In a robot arm, this part turns at the shoulder and pulls the rod that moves the forearm. Distances are from the shoulder axis and from the arm's middle plane; everything is centred on one side of that plane.

- Drive: reducer output facing the plane at 195 mm; pilot 290 mm, twelve M16 on a 236 mm circle.
- Support: ball bearing 120 × 180 × 28, seated from 100 mm toward the plane. Beside it, a ring seal sits on a land 190 mm across, in a gap 8 mm wide.
- Rod: eye centre 500 mm out and 50 mm from the plane; eye 112 mm across, 56 mm thick. Its 60 mm pin is held on both sides, between outer faces 130 mm apart.
- Lower arm: holds the bearing's outer ring, and runs from the same axis parallel to the rod. Its side is 96 mm from the plane at 150 mm out and 105 mm at 290 mm; from there to 520 mm out it reaches 48 to 58 mm from its centreline toward the rod.
- End stops: buffers 100 mm across and 80 mm thick, their middles 225 mm from the axis, 158 mm from the plane and, when met, 54° to one side of the line from the axis to the eye and 56° to the other. A falling arm brings 1.7 kJ, which squeezes a buffer by a third of its thickness.
- Peak torque 14,000 Nm, both ways; rod within 20° to 160° of the crank.
- Wet, gritty surroundings. 40 a year.

At 20° the rod pulls with 14,000 / (0.5 × sin 20°) = 82 kN. Its line lies about 100 mm to the side of the hub's neck, so the crank is bent sideways as well as turned. A hollow, curved body handles both, and at 40 a year a sand casting in ductile iron is the sensible way to get one.

The arm is hollow to about 295 mm from the axis, with 18 mm walls, and solid from there to the fork. The fork's gap is 68 mm, which leaves 6 mm on each side of the rod. Each prong holds the pin over 31 mm: 82,000 / (2 × 60 × 31) = 22 MPa. A cast root ties the inner prong back to the neck, past the rod's gap.

Two ribbed wings meet the buffers. Peak torque presses each with 14,000 / 0.225 = 62 kN, but a falling arm presses harder: if the force rises evenly, 2 × 1,700 / 0.0267 = 127 kN. At the hub's rim, 63 mm further in, a wing is 120 mm deep and at least 44 mm wide: 127,000 × 63 / (44 × 120² / 6) = 76 MPa, under a third of the 250 MPa at which ductile iron yields. The fall comes in by the rod, which at 20° then pulls with up to 127 × 0.225 / (0.5 × sin 20°) = 167 kN, twice the drive's 82 kN. That puts 45 MPa on the pin's seats. Of this pull, 157 kN runs along the crank and 57 kN across it. The body is worked hardest about 250 mm out, where its middle lies 91 mm to the side of the rod and its section moduli are 124,000 and 243,000 mm³: 157,000 × 91 / 124,000 = 115 MPa from bending sideways, 57,000 × 250 / 243,000 = 59 MPa from bending in the plane of its swing and 22 MPa from the pull along it. Together that is 196 MPa, still below yield. Hub and fork are milled from both sides, and the pin's two seats are ground in line.

The model, in build123d:

```python
"""Crank."""

import math
from bisect import bisect
from functools import cache
from itertools import accumulate
from typing import NamedTuple
from build123d import *

SHOULDER_X, SHOULDER_Z = SHOULDER = (300, 815)
CRANK = 500
ROD_Y = -50
RANGE = {"axis 1": (-180, 180), "axis 2": (-42, 85), "axis 3": (-20, 120), "axis 4": (-300, 300),
         "axis 5": (-120, 120), "axis 6": (-360, 360), "table": (-180, 180)}
STOCK = 4
TIGHT = 0.02
LEAD_IN = 0.8
DOWEL_PLAY, DOWEL_RUN = 0.02, 1               # a dowel in a slot: across it, and each way along it
TOOLING = 8.5                                 # holes by which a casting is screwed to the fixture
PITCH = {3: 0.5, 4: 0.7, 5: 0.8, 6: 1, 8: 1.25, 10: 1.5, 12: 1.75, 14: 1.5, 16: 2, 18: 1.5, 20: 2.5, 24: 3, 32: 1.5, 36: 2, 50: 1.5, 110: 2, 120: 2}


class Bore(NamedTuple):
    """A round cut from one side, between two levels: a seat, a spot face or, round an island, a spigot or groove."""
    side: str
    d: float
    top: float
    floor: float
    at: tuple = (0, 0)
    cored: float = 0
    fit: bool = False
    island: float = 0


class Holes(NamedTuple):
    """Drilled holes from one side. how: "drill", "tap" or "ream"; jig: made on the drill press; frame: whose side it is, for slanted holes."""
    side: str
    points: list
    d: float
    top: float
    depth: float
    how: str = "drill"
    jig: bool = False
    frame: Location = Location()


def zero_seat(side, at, level):
    """A seat for a gauge pin. Each axis has one on both of its links, and is at zero when one flat gauge lies along both pins"""
    return Holes(side, [at], 6, level, 6, "ream", True)


class DowelSlot(NamedTuple):
    """A short blind slot that points toward the other dowel of its pair."""
    side: str
    at: tuple
    toward: tuple
    d: float
    top: float
    depth: float

    @property
    def width(self):
        return self.d + DOWEL_PLAY

    @property
    def ends(self):
        return circle_of(2, 2 * DOWEL_RUN, math.degrees(math.atan2(self.toward[1] - self.at[1], self.toward[0] - self.at[0])), self.at)


class Flat(NamedTuple):
    """A joint face, milled all over between two corners."""
    side: str
    level: float
    low: tuple
    high: tuple


class Stop(NamedTuple):
    """An end stop: the end of the range (-1 or 1), the line on the link that then runs through the buffer's middle, and how far from the middle plane the block behind the buffer reaches, with its side as the sign."""
    axis: str
    way: int
    angle: float
    root: float

    @property
    def side(self):
        return math.copysign(1, self.root)

    @property
    def on_frame(self):
        return Pos(SHOULDER_X, 0, SHOULDER_Z) * Rot(0, RANGE[self.axis][self.way > 0] + self.way * OVERRUN + self.angle, 0)


class Reducer(NamedTuple):
    name: str
    label: str
    d: float
    pilot: float
    flange: tuple
    length: float
    carrier: float
    bore: float
    case_holes: list
    case_screw: int
    out_holes: list
    out_screw: int
    grams: int


def circle_of(count, d, start=0.0, at=(0, 0), angles=()):
    """Points on a bolt circle, evenly spaced or at the given angles."""
    turns = map(math.radians, angles or [start + 360 * k / count for k in range(count)])
    return [(at[0] + d / 2 * math.cos(a), at[1] + d / 2 * math.sin(a)) for a in turns]


def polar(r, angle, at=(0, 0)):
    return circle_of(1, 2 * r, angle, at)[0]


def oblong(u0, v0, u1, v1, r=0):
    return [(u0, v0, r), (u1, v0, r), (u1, v1, r), (u0, v1, r)]


def sized(points, d):
    return [(u, v, d) for u, v in points]


ARM_REDUCER = Reducer("Arm reducer", "cycloidal reducer, size 700N, 7000 Nm, with input gear, 203.5:1",
                      395, 340, (60, 95), 123, 290, 46, circle_of(16, 368, 11.25), 12, circle_of(12, 236, 15), 16, 96000)
OUTPUT_Y = 195
BUFFER_H = 80
OVERRUN = 2
STOPS = [Stop("axis 2", -1, -66, 242), Stop("axis 2", 1, 77, 296), Stop("axis 3", -1, -146, -296), Stop("axis 3", 1, -36, -242)]
WING_PAD, WING_Y, WING_RIB, RIB_Y = [(0, 100), (0, 275, 4), (32, 275, 6), (36, 100)], (112, OUTPUT_Y + 3), [(20, 100), (20, 272), (130, 200), (90, 40)], (132, 176)
ARM_HUB_Y = -100
CRANK_ROWS = [(60, -190, -118, -140, 135, 5, 0), (160, -188, -114, -116, 108, 5, 0), (250, -178, -104, -92, 80, 5, 0), (340, -148, -42, -72, 60, 5, 0),
              (420, -118, 10, -60, 56, 6, 0), (480, -113, 13, -57, 57, 6, 0), (557, -113, 13, -57, 57, 6, 0)]
FORK_HALF, FORK_GAP, PIN_D = 65, 68, 60
PRONG_ROOT, PRONG_ROOT_Z = [(-470, 11), (-340, 7, 90), (-255, -120), (-470, -60)], (50, -55)      # it ties the fork's inner prong to the crank, past the rod's gap
CRANK_BOSSES = [(-415, -128), (-365, -147)]
V_RING = (190, 8)                             # shaft and fitted width of the ring that shuts the gap between crank and lower arm
CRANK_CLAMPS = Holes("-Y", [(-195, -50), (-195, 45)], TOOLING, -190, 82, jig=True)


def fork_cuts():
    """The eye that takes the rod's pin: its outer faces and its two seats."""
    at, left, right = (-CRANK, 0), ROD_Y + FORK_HALF, ROD_Y - FORK_HALF
    return [Bore("+Y", 104, left + STOCK, left, at, 50), Bore("-Y", 104, right - 2 * STOCK, right, at, 50),
            Bore("+Y", PIN_D, left, ROD_Y + FORK_GAP / 2 - 1, at, 50, True), Bore("-Y", PIN_D, right, ROD_Y - FORK_GAP / 2 + 1, at, 50, True)]


CRANK_CUTS = [
    CRANK_CLAMPS, zero_seat("+Z", (0, -185), 162),
    Bore("-Y", 335, -OUTPUT_Y - 9, -OUTPUT_Y - 5, cored=190), Bore("-Y", ARM_REDUCER.carrier, -OUTPUT_Y - 5, -OUTPUT_Y, cored=190, fit=True),
    Holes("-Y", ARM_REDUCER.out_holes, 16, -OUTPUT_Y, 28, "tap", True),
    Bore("+Y", 150, ARM_HUB_Y + 32, ARM_HUB_Y + 28, cored=70), Bore("+Y", 165, ARM_HUB_Y + 28, ARM_HUB_Y, island=120 + TIGHT, fit=True), *fork_cuts()]
WAYS = {"+X": (1, 0, 0), "-X": (-1, 0, 0), "+Y": (0, 1, 0), "-Y": (0, -1, 0), "+Z": (0, 0, 1), "-Z": (0, 0, -1)}


def spot(side, at, level):
    """The place on a side of a piece, with z pointing out of it. at: the two other coordinates, in the order x, y, z."""
    point = list(at)
    point.insert("XYZ".index(side[1]), level)
    return Plane(point, x_dir=(0, 1, 0) if side[1] == "X" else (1, 0, 0), z_dir=WAYS[side]).location


def outline(corners):
    """A face through corners (u, v) or (u, v, radius)."""
    points, runs = [Vector(c[0], c[1]) for c in corners], []
    for k, (p, corner) in enumerate(zip(points, corners)):
        r = corner[2] if len(corner) > 2 else 0
        back, ahead = (points[k - 1] - p).normalized(), (points[(k + 1) % len(points)] - p).normalized()
        half = math.radians(back.get_angle(ahead)) / 2
        runs.append([p + back * (r / math.tan(half)), p + (back + ahead).normalized() * (r / math.sin(half) - r), p + ahead * (r / math.tan(half))] if r else [p])
    return closed(runs)


def belt(circles):
    """A face round circles (u, v, radius), taken anticlockwise; a negative radius is a hollow bend."""
    ways = [math.atan2(b[1] - a[1], b[0] - a[0]) - math.acos((a[2] - b[2]) / math.dist(a[:2], b[:2])) for a, b in zip(circles, circles[1:] + circles[:1])]
    runs = []
    for k, (u, v, r) in enumerate(circles):
        sweep = (ways[k] - ways[k - 1]) % math.tau - (math.tau if r < 0 else 0)
        runs.append([Vector(*polar(r, math.degrees(ways[k - 1] + sweep * f), (u, v))) for f in ((0, 0.5, 1) if r else (0,))])
    return closed(runs)


def closed(runs):
    """The face inside arcs (three points) and corners (one), joined by lines."""
    edges = []
    for run, following in zip(runs, runs[1:] + runs[:1]):
        if len(run) == 3:
            edges.append(Edge.make_three_point_arc(*run))
        if (following[0] - run[-1]).length > 1e-4:
            edges.append(Edge.make_line(run[-1], following[0]))
    face = Face(Wire(edges))
    return face if face.normal_at().Z > 0 else -face


def prism(face, axis, start, end, edge=0, draft=0):
    """A face drawn out along an axis, with draft toward its end and a rounded edge there."""
    with BuildPart() as part:
        extrude(face, abs(end - start), dir=(0, 0, 1), taper=draft)
        if edge:
            fillet(part.faces().sort_by(Axis.Z)[-1].edges(), edge)
    plane = {"X": Plane.YZ.offset(start), "Y": Plane.XZ.offset(-start), "Z": Plane.XY.offset(start)}[axis]
    return plane * (part.part if (end > start) == (axis != "Y") else part.part.mirror(Plane.XY))


def boss(axis, at, d, start, end, draft=0):
    """A round boss or core along an axis."""
    height = abs(end - start)
    solid = Solid.make_cone(d / 2, d / 2 - height * math.tan(math.radians(draft)), height) if draft else Solid.make_cylinder(d / 2, height)
    return spot(("+" if end > start else "-") + axis, at, start) * solid


def spun(corners):
    """The solid that a section (r, z, radius) sweeps about z."""
    return Solid.revolve(Plane.XZ * outline(corners), 360, Axis.Z)


def tap_drill(d):
    return round(d - PITCH[d] + 0.01 * (1 if d == 8 else -1), 1)


def drilled_depth(holes):
    return holes.depth + (2 * PITCH[holes.d] if holes.how == "tap" else 0)


def mouths(holes):
    return [holes.frame * spot(holes.side, p, holes.top) for p in holes.points]


def cutters(cut):
    """The solids that a Bore, Holes, DowelSlot or Flat takes away."""
    if isinstance(cut, DowelSlot):
        out = int(cut.side[0] + "1")
        return [prism(belt(sized(cut.ends, cut.width / 2)), cut.side[1], cut.top + out * 0.5, cut.top - out * cut.depth)]
    if isinstance(cut, Flat):
        return [prism(outline(oblong(*cut.low, *cut.high)), cut.side[1], cut.level, cut.level + int(cut.side[0] + "1") * (STOCK + 1))]
    if isinstance(cut, Holes):
        r, core = cut.d / 2, tap_drill(cut.d) / 2 if cut.how == "tap" else 0
        tip = [(core, -cut.depth), (core, -drilled_depth(cut))] if core else []
        tool = spun([(0, 0.5), (r, 0.5), (r, -cut.depth), *tip, (0, -drilled_depth(cut))])
        return [mouth * tool for mouth in mouths(cut)]
    r, inner, depth = cut.d / 2, cut.island / 2, abs(cut.top - cut.floor)
    wall = [(r, -LEAD_IN), (r + LEAD_IN + 0.2, 0.2)] if cut.fit and not inner else [(r, 0.2)]
    island = [(inner - LEAD_IN - 0.2, 0.2), (inner, -LEAD_IN)] if cut.fit and inner else [(inner, 0.2)]
    return [spot(cut.side, cut.at, cut.top) * spun([(inner, -depth), (r, -depth), *wall, *island])]


def machine(*cuts):
    """Takes the machined features out of the piece that is being built."""
    if cuts:
        add([solid for cut in cuts for solid in cutters(cut)], mode=Mode.SUBTRACT)


def cored(skin, core):
    with BuildPart() as part:
        add(skin)
        add(core, mode=Mode.SUBTRACT)
    return part.part


def section(x, y0, y1, z0, z1, n, mid, slope, side):
    """The outline across X at x: y0 to y1 wide at height mid, z0 to z1 high. n: 2 an ellipse, 3 full, 6 nearly square; (above, below) if they differ. Both halves lean in from mid by slope, the draft."""
    y, half, edges = (y0 + y1) / 2, (y1 - y0) / 2, []
    for high, power in zip((z1 - mid, z0 - mid), n if isinstance(n, tuple) else (n, n)):
        if abs(high) < 1e-6:
            edges.append(Edge.make_line((x, y1, mid), (x, y0, mid)))
            continue
        lean = min(slope * abs(high), 0.6 * half)
        turns = [k * math.pi / 400 for k in range(401)]
        rise = [abs(math.sin(t)) ** (2 / power) if 0 < k < 400 else 0 for k, t in enumerate(turns)]
        fine = [Vector(x, y + (half - lean * r) * math.copysign(abs(math.cos(t)) ** (2 / power), math.cos(t)), mid + high * r) for t, r in zip(turns, rise)]
        run = [0, *accumulate((b - a).length for a, b in zip(fine, fine[1:]))]
        spots = [(bisect(run, s := run[-1] * k / 12) - 1, s) for k in range(1, 12)]
        points = [fine[0], *(fine[i] + (fine[i + 1] - fine[i]) * ((s - run[i]) / (run[i + 1] - run[i])) for i, s in spots), fine[-1]]
        ways = [Vector(0, -lean, way * high).normalized() * (run[-1] / 12) for way in (1, -1)]
        edges.append(Edge.make_spline(points, ways, parameters=list(range(13)), scale=False))
    return Wire([edges[side < 0], Edge.make_line((x, y0, mid), (x, y1, mid))] if side else edges)


def rounded(s, depth, how):
    """Rows that close the end s over depth: a "dome", a barrel about "y" or "z" (which narrows at its tip, for draft), or "flat" with an edge of that radius."""
    x, y0, y1, z0, z1, n, mid = s
    y, out = (y0 + y1) / 2, []
    for f in (0.12, 0.2, 0.3, 0.4, 0.5, 0.6, 0.7, 0.8, 0.87, 0.93, 0.97, 0.99, 1):
        fy, fz = {"dome": (f, f), "y": (1, f), "z": (f, 1 - (1 - f) ** 4 * 1.3), "flat": (1, 1)}[how]
        edge = abs(depth) * (1 - f) * (how == "flat")
        out.append((x + depth * (1 - math.sqrt(1 - f * f)), y + (y0 - y) * fy + edge, y + (y1 - y) * fy - edge, mid + (z0 - mid) * fz + edge, mid + (z1 - mid) * fz - edge, n, mid))
    return out


def even(rows):
    """Rows at even steps, on curves that pass through the given ones and never overshoot them: a loft through uneven sections bulges."""
    flat = [(*r[:5], *(r[5] if isinstance(r[5], tuple) else (r[5], r[5])), r[6]) for r in rows]
    steps = [math.hypot(b[0] - a[0], max(abs(v - u) for u, v in zip(a[1:5], b[1:5]))) for a, b in zip(flat, flat[1:])]
    rates = [[(v - u) / h for u, v in zip(a, b)] for a, b, h in zip(flat, flat[1:], steps)]
    slopes = [rates[0], *([2 * p * q / (p + q) if p * q > 0 else 0 for p, q in zip(a, b)] for a, b in zip(rates, rates[1:])), rates[-1]]
    out, count = [], min(max(round(sum(steps) / 15), 20), 40)
    for i in range(count):
        s, k = i * sum(steps) / (count - 1), 0
        while k < len(steps) - 1 and s > steps[k]:
            s, k = s - steps[k], k + 1
        t, h = s / steps[k], steps[k]
        r = [(1 + 2 * t) * (1 - t) ** 2 * a + t * (1 - t) ** 2 * h * p + t * t * (3 - 2 * t) * b + t * t * (t - 1) * h * q for a, b, p, q in zip(flat[k], flat[k + 1], slopes[k], slopes[k + 1])]
        out.append((*r[:5], (r[5], r[6]), r[7]))
    return out


def laid(rows, wall, start, end, past):
    rows = [(*r[:5], r[5] if len(r) > 5 else 2.5, r[6] if len(r) > 6 else (r[3] + r[4]) / 2) for r in rows]
    if wall:
        slope = lambda k, i: (rows[min(k + 1, len(rows) - 1)][i] - rows[max(k - 1, 0)][i]) / (rows[min(k + 1, len(rows) - 1)][0] - rows[max(k - 1, 0)][0])
        rows = [(r[0], *(r[i] + wall * math.hypot(1, slope(k, i)) * (1 if i % 2 else -1) for i in range(1, 5)), *r[5:]) for k, r in enumerate(rows)]
    for way, how in ((1, start), (-1, end)):
        first, rest = (rows[0], rows[1:]) if way > 0 else (rows[-1], rows[-2::-1])
        first = (first[0] + way * (wall if how else -past * bool(wall)), *first[1:])
        rows = ((rounded(first, way * max(how[0] - wall, 1), how[1]) if how else [first]) + rest)[::way]
    return even(rows)


def body(rows, wall=0.0, start=None, end=None, side=0, past=1.0, draft=1.5, at=Plane.XY):
    """A smooth solid along X through rows (x, y0, y1, z0, z1, n, mid); n and mid may be left off; mid = z0 (a flat bottom) is for solid bodies with square or dome ends only.
    start, end: (depth, "dome", "y", "z" or "flat") closes that end inside the first or last x, round or with an edge radius, and the next row lies further in than depth; None cuts it square and leaves it open.
    With wall: the room inside, which runs past an open end. side: 1 or -1 gives only what lies above or below mid; a room then reaches 1 past it, so that a half shell is the one less the other. at: where X, Y and Z lie."""
    rows = [(*r[:6], r[6] - side * bool(wall)) for r in laid(rows, wall, start, end, past)]
    near = [(rows[max(k - 1, 0)], rows[min(k + 1, len(rows) - 1)]) for k in range(len(rows))]
    steep = [min(math.hypot(1, max(abs(b[1] - a[1]), abs(b[2] - a[2])) / (b[0] - a[0])), 4) for a, b in near]
    return Solid.make_loft([at * section(*r, math.tan(math.radians(draft)) * s, side) for r, s in zip(rows, steep)])


def stop_wings(axis):
    return [Rot(0, stop.angle, 0) * prism(outline([(-stop.way * (BUFFER_H / 2 + u), *rest) for u, *rest in corners]), "Y", *(stop.side * y for y in across))
            for stop in STOPS if stop.axis == axis for corners, across in ((WING_PAD, WING_Y), (WING_RIB, RIB_Y))]


def fork_slot(way):
    """The pin's hole, and the gap in which the rod swings: it leaves upward (1) or downward (-1)."""
    corners = [(-CRANK - 80, -way * 90), (-CRANK + 66, -way * 90), (-CRANK + 66, -way * 22, 10), (-CRANK + 300, way * 66), (-CRANK + 300, way * 100), (-CRANK - 80, way * 100)]
    return prism(outline(corners), "Y", ROD_Y - FORK_GAP / 2, ROD_Y + FORK_GAP / 2) + boss("Y", (-CRANK, 0), PIN_D - 2 * STOCK, ROD_Y - 80, ROD_Y + 80)


def fork_bosses():
    return boss("Y", (-CRANK, 0), 92, ROD_Y - FORK_HALF - STOCK, ROD_Y + FORK_HALF + STOCK)


def crank_body(rows, **how):
    return body([(x, -y1, -y0, *rest) for x, y0, y1, *rest in rows], at=Plane((0, 0, 0), x_dir=(-1, 0, 0), z_dir=(0, 0, 1)), **how)


@cache
def crank_skin():
    face = ARM_HUB_Y - V_RING[1]
    with BuildPart() as part:
        add(crank_body(CRANK_ROWS, end=(57, "y")))
        add(spot("+Y", (0, 0), 0) * spun([(0, -OUTPUT_Y - 9), (162, -OUTPUT_Y - 9), (162, face, 14), (V_RING[0] / 2, face), (V_RING[0] / 2, ARM_HUB_Y - 3),
                                          (69, ARM_HUB_Y - 3), (69, ARM_HUB_Y + 32), (0, ARM_HUB_Y + 32)]))
        add([prism(outline(PRONG_ROOT), "Z", 0, z, 22) for z in PRONG_ROOT_Z])
        add(stop_wings("axis 3"))
        add([boss("Y", (x, 0), 30, y + 20, y, 5) for x, y in CRANK_BOSSES])
        add(fork_bosses())
    return part.part


def crank_cores():
    """The hollow ends short of the fork and goes round the tooling holes, so that no water gets in."""
    hub = spot("+Y", (0, 0), 0) * spun([(0, -210), (102, -210), (102, -158, 6), (142, -158, 10), (142, -130, 10), (38, -130), (38, -60), (0, -60)])
    arm = crank_body([(110, -170, -116, -128, 122, 5, 0), (160, -178, -114, -116, 108, 5, 0), CRANK_ROWS[2], (295, -164, -84, -80, 68, 5, 0)], wall=18)
    return [fork_slot(1), hub, arm - [boss("Y", p, 28, -200, -100) for p in CRANK_CLAMPS.points]]


casting = cored(crank_skin(), crank_cores())
cuts = CRANK_CUTS

with BuildPart() as part:
    add(casting)
    machine(*cuts)

result = part.part
```
